A laser cutter's welded steel pallet carries 51 loose slats, 3 mm thick and 60 mm apart, and this part, one of four that run the pallet's length, holds them upright. From the pallet's middle and underside, the slats' lower edges lie 30 mm up, with 50 mm of solid depth below their teeth; end tubes 80 mm high stand at ±1520 mm, and four 12 mm braces cross at ±330 and ±930 mm, cut down to their lower 30 mm where this part passes. A sheet set down unevenly may put 1000 N on it from a single slat, burnt slats are lifted out by hand amid slag and sparks, and 960 are needed a year.

The slats must drop in and lift out, so the holder is a comb: a strip 3040 x 80 x 6 mm with 51 slots, 3.4 mm wide for 3 mm slats. They are 50 mm deep, which puts the holder's top level with the roots of the teeth, away from the cut.

Under each slot 30 mm of steel remains. The worst slat is the middle one, halfway between braces 660 mm apart. With the ends taken as free, 1000 N x 660 / 4 = 165 N m, and on 6 x 30² / 6 = 900 mm³ that is 183 MPa. Mild steel S235 bears it; with only 25 mm left it would be 264 MPa and yield.

Notches 30 mm deep fit over the braces. They fall midway between two slats, so no section is cut from both sides. Laser cutting makes slots, notches and outline in one pass, and the strip is welded into the pallet.

The part in CadQuery (millimetres):

```python
"""Slat holder."""

import cadquery as cq

PALLET_L = 3160
PALLET_H = 80
END_W = 60
INNER_X = PALLET_L / 2 - END_W
SLATS = 51
SLAT_PITCH = 60
SLAT_T = 3
SLAT_Z = 30
SLAT_X = [(k - SLATS // 2) * SLAT_PITCH for k in range(SLATS)]
HOLDER_T = 6
BRACE_X, BRACE_T, BRACE_H = (-930, -330, 330, 930), 12, 60

slat_slots = (
    cq.Workplane("XY", origin=(0, 0, SLAT_Z))
    .pushPoints([(x, 0) for x in SLAT_X])
    .rect(SLAT_T + 0.4, HOLDER_T)
    .extrude(PALLET_H - SLAT_Z)
)

# halved over the braces
brace_slots = (
    cq.Workplane("XY")
    .pushPoints([(x, 0) for x in BRACE_X])
    .rect(BRACE_T + 0.4, HOLDER_T)
    .extrude(BRACE_H / 2)
)

holder = (
    cq.Workplane("XY")
    .box(2 * INNER_X, HOLDER_T, PALLET_H, centered=(True, True, False))
    .cut(slat_slots)
    .cut(brace_slots)
)

result = holder
```
